Hair winds itself round the side brushes of a robot vacuum and creeps up the shaft into the gears. Stop it where the shaft leaves the drive.

The plastic shaft is 6.65 mm thick there and turns at 160 rpm. The brush hub, 18 mm across, turns with it, and its top face is at z 15.5 above the floor. A groove in that face, 10.4 mm across inside and 15 mm outside, parts a ring round the shaft from the hub's rim. Shaft and hub have end play of 0.15 mm up and 0.15 mm down from this place. The drive's fixed boss, 12 mm across with a 7.4 mm bore, ends at z 16.35 and stands in a 12.4 mm hole in the base, whose underside is at z 16.5. The recess round it is 28 mm across. The brush torque is only 0.03 N m, so drag must stay small. The part is renewed when a brush is changed. Two per machine make 100,000 a year.

A moving seal for hair, at low speed and with little torque to spare, can be soft and dry. Felt does this without grease, and a plain ring is simply cut from sheet with a steel-rule die.

The gap between hub and boss is 0.85 mm while the shaft is in the middle of its play, and 1 mm sheet would be pressed lightly there, by 0.15 mm. But the brush's weight and the felt itself push the shaft down by 0.15 mm. The gap is then 1 mm, 1 mm sheet has no press left, and the first wear lets hair in. The washer is therefore cut from 1.5 mm sheet, which is still pressed by 0.5 mm with the shaft down and keeps touching as it wears. Soft felt squeezed by a third presses with about 0.05 MPa. On the 42 mm² between 7.4 and 10.4 mm across that is 2 N, and with a friction of 0.3 at a radius of 4.5 mm the drag is 0.003 N m, a tenth of the brush torque. The hole is 6.45 mm, 0.2 under the shaft. The washer therefore grips the shaft and turns with it, and rubs against the fixed boss above.

The outside is 14 mm. That covers the ring-shaped gap between boss and base and overlaps the base by 0.8 mm all round, yet stays inside the hub's 18 mm. Beyond 10.4 mm across the felt hangs over the hub's groove, where only its own stiffness holds it up.

The model, in build123d, which shows the felt before it is pressed:

```python
"""Felt washer. Its underside is at z 0 here, which is z 15.5 above the floor."""

import math
from build123d import *

BRUSH_SHAFT = 6.6


def discs(diameter, *points):
    with BuildSketch() as sketch:
        with Locations(*(points or [(0, 0)])):
            Circle(diameter / 2)
    return sketch.sketch


def prism(sketch, start, end, draft=0, mode=Mode.ADD, on=Plane.XY):
    """Extrudes a sketch from start, where it has its size, to end. A draft narrows it on the way, a negative one widens it."""
    plane, way = on.offset(start), on.z_dir * math.copysign(1, end - start)
    solids = extrude(plane * sketch, abs(end - start), dir=way, mode=Mode.PRIVATE).solids()
    if draft:
        walls = lambda solid: [face for face in solid.faces() if abs(face.normal_at().dot(way)) < 0.5]
        solids = [solid.draft(walls(solid), Plane(plane.origin, z_dir=way), draft) for solid in solids]
    add(solids, mode=mode)


with BuildPart() as part:
    prism(discs(14) - discs(BRUSH_SHAFT - 0.15), 0, 1.5)  # unpressed; the gap is 1 with the shaft down

result = part.part
```
